With each starter drawer goes one loose hook lever, a fitting of the cabinet, made to its builder's outline; 2,000 are needed a year. Take the datum on the lever's underside, at the middle of the line where two 5 mm rivets, 17 mm apart, fix it to a square bar beneath. The hook belongs 190 mm from that line, upright in a plane 21.5 mm to one side of the middle. It rises to 36 mm, with a step from 36 down to 30 mm at 132 mm from the rivets, and ends in an arm that points back toward the rivets and stops 98 mm from them, 19 to 26 mm high. The cabinet also asks for a 5 mm hole 170 mm from the rivets and 4 mm toward the hook's side, and a 12 mm hole 62 mm from them and 6 mm away from it. It sees handling loads only, in dry rooms.

Flat body and upright hook can come from one sheet, so nothing needs welding. I use 2 mm DC01 steel, laser cut because a shear cannot cut the hook's inside corners. The body is 37 mm wide and 198 mm long, which leaves 8 mm beyond the rivet line.

The hook joins the body along a 54 mm fold at its far end. The arm beyond that fold, 38 mm long, stands free beside the body's edge, as the outline asks. A lug 26 mm long and 11 mm high is folded up on the same side at the riveted end, and the far corner opposite the hook has a 14 × 16 mm notch.

Both folds have a 2 mm inside radius, equal to the sheet's thickness. The rivet holes are 5.1 mm, a close fit for 5 mm rivets. Tumbling takes off the burrs before zinc plating.

The part in CadQuery (millimetres):

```python
"""Hook lever."""

import cadquery as cq

HEAVY_T, HEAVY_R = 2, 2  # sheet thickness, inside bend radius
HEAVY_BEND = HEAVY_R + HEAVY_T
LEVER_W, LEVER_L, LEVER_END, LEVER_NOTCH = 37, 190, 8, (14, 16)
LEVER_HOLES = {5: (4, -170), 12: (-6, -62)}
LEVER_LUG, HOOK_ROOT = (26, 11), 54
HOOK = [(0, 10), (20, 22), (20, 28), (58, 36), (58, 30), (92, 26), (92, 19), (HOOK_ROOT, 17)]  # along and above the lever
RIVET_HOLE_D = 5.1
RIVET_PITCH = 17

side = LEVER_W / 2 + HEAVY_BEND

lever = (
    cq.Workplane("XY")
    .moveTo(-LEVER_W / 2, LEVER_END)
    .lineTo(-LEVER_W / 2, -LEVER_L + LEVER_NOTCH[1])
    .lineTo(-LEVER_W / 2 + LEVER_NOTCH[0], -LEVER_L + LEVER_NOTCH[1])
    .lineTo(-LEVER_W / 2 + LEVER_NOTCH[0], -LEVER_L)
    .lineTo(LEVER_W / 2, -LEVER_L)
    .lineTo(LEVER_W / 2, LEVER_END)
    .close()
    .extrude(HEAVY_T)
)
for d, at in LEVER_HOLES.items():
    lever = lever.faces(">Z").workplane(origin=(0, 0, 0)).pushPoints([at]).hole(d)
lever = (
    lever.faces(">Z")
    .workplane(origin=(0, 0, 0))
    .pushPoints([(-RIVET_PITCH / 2, 0), (RIVET_PITCH / 2, 0)])
    .hole(RIVET_HOLE_D)
)

for start, length, high in ((-LEVER_END, *LEVER_LUG), (LEVER_L - HOOK_ROOT, HOOK_ROOT, HOOK[0][1])):
    flange = (
        cq.Workplane("XZ", origin=(0, -start, 0))
        .moveTo(LEVER_W / 2 - HEAVY_T, 0)
        .lineTo(LEVER_W / 2, 0)
        .tangentArcPoint((HEAVY_BEND, HEAVY_BEND))
        .lineTo(side, high)
        .lineTo(side - HEAVY_T, high)
        .lineTo(side - HEAVY_T, HEAVY_BEND)
        .tangentArcPoint((-HEAVY_R, -HEAVY_R))
        .lineTo(LEVER_W / 2 - HEAVY_T, HEAVY_T)
        .close()
        .extrude(length)
    )
    lever = lever.union(flange)

hook = (
    cq.Workplane("YZ", origin=(side, -LEVER_L, 0))
    .polyline([*HOOK, (HOOK_ROOT, HOOK[0][1])])
    .close()
    .extrude(-HEAVY_T)
)

result = lever.union(hook)
```
